Behind the table of a wet stone router, something must turn spray and hose water back into the drip tray. The table's top is 540 mm above the floor. Its rear edge lies 35 mm before the front face of a cross tube, which reaches from 280 to 440 mm and to which this part is welded. Side walls 3320 mm apart close both ends. The gantry's cable trays pass overhead at about 1040 mm. It carries no load but water and the odd knock from a hose or broom. Sixty are made a year.

A plain strip does this job, provided that it stands clear of the table and laps the tube far enough to weld. I take S235 flat bar, 200 x 5 mm, sawn to 3320 mm so that it meets both side walls.

Set with its lower edge at 400 mm, it laps the tube's face by 40 mm and ends at 600 mm, which is 60 mm above the table. Being 5 mm thick, it leaves a 30 mm gap behind the table, and water that hits it falls through that gap into the tray. The trays clear it by about 440 mm.

Thin sheet would need a folded edge to stay straight over 3.3 m and to survive knocks. The 5 mm bar needs no fold, and it welds easily to a tube wall of similar thickness. It is painted with the bed.

The model, in FreeCAD:

```python
"""Rear wall. Its lower edge is on z = 0, which lies 400 mm above the floor."""

import FreeCAD as App
import Part
from FreeCAD import Vector

BED_HALF = 1850
SIDE_T = 6
SPLASH_T = 4
SIDE_BEAM = (180, 100, 8)
WALL_IN = BED_HALF - SIDE_T - SIDE_BEAM[0] - SPLASH_T
REAR_WALL = (5, 200)

result = Part.makeBox(2 * WALL_IN, REAR_WALL[0], REAR_WALL[1], Vector(-WALL_IN, -REAR_WALL[0] / 2, 0))
Part.show(result)
```
